Left end of the link between the thighs of a wearable chair. Datum: rod axis; x from the chair's middle, y toward the wearer.

- Rod, 17 mm: turns 45 degrees each way, slides 13 mm each way.
- Its sprung button, 6.8 mm along x, faces −y and sets three widths, at x 3, −10 and 16. At x 16 it stands clear of this part and bears on its end. A fingertip presses it to the rod's surface.
- A screw head on the rod's +y side, 5.5 mm wide, its top 10.9 mm from the axis, at x −57.3, must stop the rod after 13 mm toward +x.
- Thigh beam, middle at x −72: two channels, 1.9 to 16.6 mm either side, z −18.5 to −11.3, y 12 to 25; two 3.5 mm screws at x −72 ± 7.
- Hanger pin, 3 × 45 mm, at x −60.5, y 18.5, z 8.5, with 33 mm webbing.
- The folded leg passes 20 mm behind the axis.
- Bending: 16 N m.
- 20,000 a year.

A closed box gives the most stiffness for its mass against 16 N m, so the link's end is a hollow block with 2.6 mm walls, cored from its outer end. A sleeve for the rod grows out of it. PA6-GF30 is moulded with side cores for both. The sleeve's bore is moulded small with draft, then reamed straight to 17.2 mm, so the rod bears over its 54 mm.

Two tenons stand in the beam's channels and carry the bending; the screws only hold them in. The floor thickens from 2.6 mm at the back to 4 mm behind them, with a haunch up to the front wall. The inner end wall stops the rod's screw head.

Slots 7.4 mm wide take the button at x 3 and −10, and run round the sleeve so the rod can turn. The sleeve ends at x 12.3 for the widest setting. Scallops let a fingertip follow the button down. There are only these two slots. A third, one step nearer the block at x −23, would take the button at no setting and only weaken the sleeve where the bending is greater, so the sleeve's full 2.9 mm wall runs on there. The slots weaken the sleeve, so two ribs back it on the wearer's side. The slots' roots remain the spot to test first.

The model, in FreeCAD:

```python
"""Link socket. The sleeve's bore is moulded small and with draft, and then reamed straight."""

import math
import FreeCAD as App
import Part
from FreeCAD import Vector

LEG_X = 72
DRAFT = 1
RIB_DRAFT = 0.6
CORE_DRAFT = 0.5
PLAY = 0.2  # a side, between mouldings that slide
LEAD_IN = 0.6
COILED_PIN = 3
SCREW_PILOT = 3
SMALL_HEAD = (5.5, 2.4)
BEAM_FRONT = 54
NOSE_Y = 38
BEAM_SKIN = 3
BEAM_FLOOR = BEAM_FRONT - BEAM_SKIN
LINK_Y, LINK_Z = 26, 198.5
BLOCK_X, BLOCK_Z, BLOCK_WALL, BLOCK_END_WALL = (37, 84), (-18.5, 14), 2.6, 4.5
BLOCK_BACK, BLOCK_BASE, BLOCK_LEDGE = -12, NOSE_Y - LINK_Y, 6.2  # depths
BLOCK_FLOOR, BLOCK_CORES = 4, 4  # behind the tenons
TENON_T, TENON_X, TENON_END = 7.2, (1.85, 16.5), BEAM_FLOOR - LINK_Y  # two tenons stand in the beam's channels; from the beam's middle
NOSE_Z = (LINK_Z + BLOCK_Z[0], LINK_Z + BLOCK_Z[0] + TENON_T)
LINK_SCREWS = [(s * 7, sum(NOSE_Z) / 2) for s in (-1, 1)]
FINGER_W, FINGER_BACK, FINGER_BEVEL = 17, -14.5, 7
WIDTH_STEP = 13  # each way: the button stands in the slot nearest the sleeve's end, in the other one, or against that end
SLEEVE_R, SLEEVE_END, SLEEVE_BORE = 11.5, 12.3, 17.2
SLEEVE_RIB, BAND_R, BAND_W = (3.6, 16.5), 12.2, 3.2
SLOT_W, SLOT_FLOOR, SCALLOP_R, KEEL = 7.4, -3, 8, (8, 3.5)
ROD_R = 8.5
ROD_STOP_SWEEP = 12
BLOCK_HAUNCH = {-1: ROD_STOP_SWEEP, 1: 10.5}  # from the axis; it clears the stop screw's head on the left, and the rod on the right
ROD_STOP_X = -BLOCK_X[0] - BLOCK_END_WALL - SMALL_HEAD[0] / 2 - WIDTH_STEP
CATCH_X = 3
HANGER_X, HANGER_PIN_L, HANGER_PIN_AT, EAR_R = 60.5, 45, (18.5, 8.5), 5  # pin and ears
HANGER_W = 33
SIDES = (-1, 1)


def drafted(plane, amount, draft, corners):
    """An outline on the plane, extruded with draft into true planes and cones: it narrows as it leaves the plane."""
    root = rounded(corners)
    tip = rounded(corners, abs(amount) * tan(draft))
    tip.translate(Vector(0, 0, amount))
    return Part.makeLoft([root, tip], True, True).transformed(plane.toMatrix())


def tan(degrees):
    return math.tan(math.radians(degrees))


def oblong(u0, u1, v0, v1, radius=0):
    """The corners of a rectangle between two pairs of edges."""
    (u0, u1), (v0, v1) = sorted((u0, u1)), sorted((v0, v1))
    return [(u0, v0, radius), (u1, v0, radius), (u1, v1, radius), (u0, v1, radius)]


def at_y(y):
    """The plane at y, with x across and z up."""
    return App.Placement(Vector(0, y, 0), App.Rotation(Vector(1, 0, 0), 90))


def at_x(x):
    """The plane at x, with y across and z up."""
    return App.Placement(Vector(x, 0, 0), App.Rotation(Vector(1, 1, 1), 120))


def rounded(corners, inset=0):
    """A wire in XY through counterclockwise corners (u, v, radius), or inside them by the inset."""
    points = [Vector(u, v, 0) for u, v, radius in corners]
    bends = []
    for i, (u, v, radius) in enumerate(corners):
        along = (points[i] - points[i - 1]).normalize()
        onward = (points[(i + 1) % len(points)] - points[i]).normalize()
        left = Vector(-along.y, along.x, 0)
        turn = math.degrees(math.atan2(along.cross(onward).z, along.dot(onward)))
        corner = points[i] + left * inset - along * (inset * tan(turn / 2))
        if not radius:
            bends.append((corner,))
            continue
        r = radius - math.copysign(inset, turn)  # an inner corner's radius grows
        reach = r * abs(tan(turn / 2))
        start, end = corner - along * reach, corner + onward * reach
        centre = start + left * math.copysign(r, turn)
        bends.append((start, centre + (corner - centre).normalize() * r, end))
    edges = []
    for i, bend in enumerate(bends):
        edges.append(Part.LineSegment(bends[i - 1][-1], bend[0]).toShape())
        if len(bend) == 3:
            edges.append(Part.Arc(*bend).toShape())
    return Part.Wire(edges)


def slab(corners, reach):
    """An outline in XY, extruded each way."""
    face = Part.Face(rounded(corners))
    face.translate(Vector(0, 0, -reach))
    return face.extrude(Vector(0, 0, 2 * reach))


def hanger_pin_core(side):
    """A hole through both ears, with a lead-in on the outer side."""
    way = Vector(-side, 0, 0)
    outer = HANGER_X + HANGER_PIN_L / 2
    core = []
    for radius, end in ((COILED_PIN / 2, BLOCK_X[0]), (COILED_PIN / 2 + LEAD_IN, outer)):
        core.append(Part.makeCylinder(radius, BLOCK_X[1] - end, Vector(side * BLOCK_X[1], *HANGER_PIN_AT), way))
    mouth, depth = COILED_PIN / 2 + LEAD_IN, LEAD_IN + 0.3
    core.append(Part.makeCone(mouth, mouth - depth * tan(40), depth, Vector(side * outer, *HANGER_PIN_AT), way))
    return core[0].multiFuse(core[1:]).removeSplitter()


def block_room(side):
    """The room in an end block, cored from its outer end. Behind the tenons the floor thickens, and a haunch ties them to the front wall. In the left one the stop screw's head swings.."""
    back, front, floor, roof = BLOCK_BACK + BLOCK_WALL, BLOCK_BASE - BLOCK_WALL, BLOCK_Z[0] + BLOCK_WALL, BLOCK_Z[1] - BLOCK_WALL
    haunch = [(y, -math.sqrt(BLOCK_HAUNCH[side] ** 2 - y**2)) for y in (BLOCK_LEDGE, front)]
    depth = BLOCK_X[1] - BLOCK_X[0] - BLOCK_END_WALL
    corners = [(back, floor, 2), (back, roof, 2), (front, roof, 2), (*haunch[1], 4), (*haunch[0], 2), (BLOCK_LEDGE, BLOCK_Z[0] + BLOCK_FLOOR, 1.2)][::-1]
    room = drafted(at_x(side * BLOCK_X[1]), -side * depth, CORE_DRAFT, corners)
    if side < 0:
        low, high = haunch[0][1], BLOCK_Z[1] - 2 * BLOCK_WALL
        sweep = Part.makeCone(ROD_STOP_SWEEP, ROD_STOP_SWEEP - depth * tan(CORE_DRAFT), depth, Vector(-BLOCK_X[1], 0, 0), Vector(1, 0, 0))
        sweep = sweep.common(Part.makeBox(depth, 2 * BLOCK_BASE, high - low, Vector(-BLOCK_X[1], 0, low)))
        room = room.fuse(sweep).removeSplitter()
    return room


def link_block():
    """The right end block before it is hollowed: a raised finger on its back, and tenons and ears toward the wearer."""
    (x0, x1), (z0, z1) = BLOCK_X, BLOCK_Z
    tenons = [(LEG_X - TENON_X[1], LEG_X - TENON_X[0]), (LEG_X + TENON_X[0], x1 - PLAY)]
    back, front = [drafted(at_y(0), depth, RIB_DRAFT, oblong(x0, x1, z0, z1, 2)) for depth in (-BLOCK_BACK, -BLOCK_BASE)]
    low, high = z1 - FINGER_W - 0.5, z1 - 0.5
    end_r = FINGER_W / 2 - 0.2
    finger = drafted(at_y(BLOCK_BACK), BLOCK_BACK - FINGER_BACK, 2, [(x0 + 1, low, end_r), (x1 - 0.5, low, 1.5), (x1 - 0.5, high, 1.5), (x0 + 1, high, end_r)])
    block = back.multiFuse([front, finger]).removeSplitter()
    block = block.cut(slab([(x1 - FINGER_BEVEL, FINGER_BACK, 0), (x1, FINGER_BACK, 0), (x1, BLOCK_BACK - 0.2, 0)], x1))
    # two tenons, each with a screw's hole; a row of holes cores the wide one and the corner
    for x_from, x_to in tenons:
        tenon = drafted(at_y(BLOCK_BASE), BLOCK_BASE - TENON_END, RIB_DRAFT, oblong(x_from, x_to, z0 + PLAY, z0 + TENON_T, 2))
        tenon = tenon.makeChamfer(LEAD_IN, [e for e in tenon.Edges if e.CenterOfMass.y > TENON_END - 0.01])
        block = block.fuse(tenon)
    row = [x0 + (tenons[0][0] - x0) * k / (BLOCK_CORES - 1) for k in range(BLOCK_CORES)]
    depth = TENON_END - BLOCK_LEDGE - 1.8
    for x, z in [(LEG_X + x, z - LINK_Z) for x, z in LINK_SCREWS] + [(x + TENON_T / 2, z0 + TENON_T / 2) for x in row]:
        block = block.cut(Part.makeCone(SCREW_PILOT / 2, SCREW_PILOT / 2 - depth * tan(CORE_DRAFT), depth, Vector(x, TENON_END, z), Vector(0, -1, 0)))
    # two ears carry the hanger's pin in the open
    for side in SIDES:
        ear = oblong(HANGER_X + side * (HANGER_W / 2 + PLAY), HANGER_X + side * HANGER_PIN_L / 2, HANGER_PIN_AT[1] - EAR_R, z1 - PLAY, 2)
        block = block.fuse(drafted(at_y(BLOCK_BASE), BLOCK_BASE - HANGER_PIN_AT[0] - EAR_R, RIB_DRAFT, ear))
    return block.removeSplitter()


def rod_hole(diameter, start, end):
    """A hole along the link's axis, with a lead-in."""
    way = Vector(math.copysign(1, end - start), 0, 0)
    mouth = diameter / 2
    lead_in = Part.makeCone(mouth + LEAD_IN, mouth, LEAD_IN, Vector(start, 0, 0), way)
    hole = Part.makeCylinder(mouth, abs(end - start) - LEAD_IN, Vector(start, 0, 0) + way * LEAD_IN, way)
    return hole.fuse(lead_in)


def sleeve_core(diameter=SLEEVE_BORE):
    return rod_hole(diameter, SLEEVE_END, -BLOCK_X[0] - BLOCK_END_WALL)


slots, (rib, crest) = [CATCH_X - k * WIDTH_STEP for k in range(2)], SLEEVE_RIB
socket = link_block().mirror(Vector(0, 0, 0), Vector(1, 0, 0))

# the sleeve, on a keel, with a raised band on each ring
sleeve_l = SLEEVE_END + BLOCK_X[0] + 1
sleeve = Part.makeCylinder(SLEEVE_R, sleeve_l, Vector(SLEEVE_END - sleeve_l, 0, 0), Vector(1, 0, 0))
keel = [(0, -SLEEVE_R - KEEL[1] + 1), (KEEL[0] / 2, -SLEEVE_R - KEEL[1] + 1.1), (KEEL[0] / 2, -ROD_R), (-KEEL[0] / 2 + 0.5, -ROD_R), (-KEEL[0] / 2 + 0.5, -SLEEVE_R - KEEL[1] + 1.1)]
keel = Part.makePolygon([Vector(SLEEVE_END - sleeve_l, y, z) for y, z in keel + keel[:1]])
added = [sleeve, Part.Face(keel).extrude(Vector(sleeve_l, 0, 0))]
for x in [SLEEVE_END - BAND_W / 2 - 0.4] + [slot - WIDTH_STEP / 2 for slot in slots]:
    added.append(Part.makeCylinder(BAND_R, BAND_W, Vector(x - BAND_W / 2, 0, 0), Vector(1, 0, 0)))

# two ribs on the wearer's side, which deepen toward the block
slope = slab([(SLEEVE_END, 0, 0), (SLEEVE_END, ROD_R, 0), (slots[1], crest, 0), (-BLOCK_X[1], crest, 0), (-BLOCK_X[1], 0, 0)], SLEEVE_R)
for side in SIDES:
    outline = oblong(-BLOCK_X[0] - BLOCK_END_WALL, SLEEVE_END - 0.2, side * (SLEEVE_R - 0.1), side * (SLEEVE_R - 0.1 - rib))
    added.append(drafted(at_y(0), -crest, RIB_DRAFT, outline).common(slope))

# the block's front swells over the stop screw, which is driven through a hole
swell_x, swell_l = -BLOCK_X[1] + PLAY, BLOCK_X[1] - BLOCK_X[0] - 2 * PLAY
swell = Part.makeCylinder(ROD_STOP_SWEEP + BLOCK_WALL, swell_l, Vector(swell_x, 0, 0), Vector(1, 0, 0))
added.append(swell.common(Part.makeBox(swell_l, BLOCK_BASE + 1, BLOCK_Z[1] - BLOCK_Z[0], Vector(swell_x, BLOCK_BASE - 1, BLOCK_Z[0]))))
socket = socket.multiFuse(added).removeSplitter()
stop_r, stop_depth = SMALL_HEAD[0] / 2 + 1, crest - ROD_R
socket = socket.cut(Part.makeCone(stop_r, stop_r - stop_depth * tan(DRAFT), stop_depth, Vector(ROD_STOP_X, crest, 0), Vector(0, -1, 0)))
for core in (block_room(-1), sleeve_core(), hanger_pin_core(-1)):
    socket = socket.cut(core)
socket = socket.removeSplitter()

# two slots, in which the button swings; a scallop lets a fingertip follow it down to the bore
for x in slots:
    corners = [(x + side * (SLOT_W / 2 + lean), y, 1.5) for side in SIDES for y, lean in ((-2 * SLEEVE_R, 0.2), (SLOT_FLOOR, -0.1))[::side]]
    socket = socket.cut(slab(corners, BAND_R + 1))
for x in slots:
    socket = socket.cut(Part.makeCylinder(SCALLOP_R, 2 * SLEEVE_R, Vector(x, -SLEEVE_BORE / 2 - SCALLOP_R, -SLEEVE_R)))

result = socket.removeSplitter()
Part.show(result)
```
